- Crosspiece of an overhead cable ladder. Cables lie on it and are tied to it, so nothing sharp may touch them.
- Each end sits in a side rail's slot, 21.5 mm high. Heights are from its floor.
- The rails' inner faces are 376.4 mm apart, and the rung's ends bear on them.
- The slot's upper lip overhangs each rung end by 7.2 mm.
- One thread-forming M8 screw enters each end, 12.55 mm up, reaches 17.7 mm in and is tightened to 20 N m. It is the only fixing, and the rung mustn't roll on it by more than 3 degrees.
- With the screws out, it must slide along the painted slots.
- A rung put in upside down must not accept its screws.
- Load: 610 N of cable, possibly all at mid-length, with no yield at 1.5 times that.
- Mass: 350 g at most.
- Indoors; 200,000 a year, in several lengths later.

Extruding the rung in 6063-T6 provides the screw hole: a 7.4 mm bore runs right through, for the M8 to form its thread. At least 2.3 mm of metal closes it all round, so the screw can't spread it. One die serves every length; each rung is sawn and powder coated.

The section is a T, 20.3 mm high, which leaves 1.2 mm of play in the slot before paint. The 38.1 mm wide head gives the cables a flat seat with 1.5 mm edge radii, and meets the rail's lip after about 2.6 degrees of roll about the screw.

The bore lies 2 mm above mid-height, so an inverted rung misses the screw by at least 3.2 mm.

A solid T would weigh 490 g. The bore, two cells in the head and one in the keel bring it to about 270 g. With 610 N at mid-length, 57 N m over about 690 mm³ makes 83 MPa, half of yield.

The model, in CadQuery:

```python
"""Rung. Along y, the origin at half its height."""

import cadquery as cq

INCH = 25.4
WIDTH = 15 * INCH  # over the webs
RUNG_W = 1.5 * INCH
RUNG_H = 20.3
HEAD_H = 9.5
RUNG_WALL = 1.8
RUNG_R = 1.5  # edges that cables lie on
KEEL_ROOT, KEEL_FOOT = 12.7, 9  # widths
BORE = 7.4  # core size for a thread-forming M8 in aluminium
BORE_RISE = 2  # over the rung's middle: a rung or stringer that is upside down takes no screw
BOSS_D = 12  # metal round the bore, closed so that the screw can't spread it
NECK_W = 8  # joins the boss to the top wall
CELL_W = 5.4  # the cell in the keel
CELL_R = 0.6
STRIP_T = 2.3
RUNG_L = WIDTH - 2 * STRIP_T  # the screws draw the webs against its ends

top, under_head = RUNG_H / 2, RUNG_H / 2 - HEAD_H
cell_top, cell_floor = BORE_RISE - BOSS_D / 2, RUNG_WALL - top
end = cq.Workplane("XZ", origin=(0, RUNG_L / 2, 0))

half = [(KEEL_FOOT / 2, -top), (KEEL_ROOT / 2, under_head), (RUNG_W / 2, under_head), (RUNG_W / 2, top)]
rung = (
    end.polyline(half + [(-x, z) for x, z in reversed(half)])
    .close()
    .extrude(RUNG_L)
    .edges("|Y")
    .fillet(RUNG_R)
)

# the hollow head, parted into two cells by the boss and its neck
neck = end.center(0, top - HEAD_H / 2).rect(NECK_W, HEAD_H).extrude(RUNG_L)
boss = end.center(0, BORE_RISE).circle(BOSS_D / 2).extrude(RUNG_L)
head_cells = (
    end.center(0, top - HEAD_H / 2)
    .rect(RUNG_W - 2 * RUNG_WALL, HEAD_H - 2 * RUNG_WALL)
    .extrude(RUNG_L)
    .cut(neck)
    .cut(boss)
    .edges("|Y")
    .fillet(CELL_R)
)

# the closed screw bore, and the cell that keeps the keel's walls even
bore = end.center(0, BORE_RISE).circle(BORE / 2).extrude(RUNG_L)
keel_cell = (
    end.center(0, (cell_top + cell_floor) / 2)
    .rect(CELL_W, cell_top - cell_floor)
    .extrude(RUNG_L)
    .edges("|Y")
    .fillet(CELL_R)
)

result = rung.cut(head_cells).cut(bore).cut(keel_cell)
```
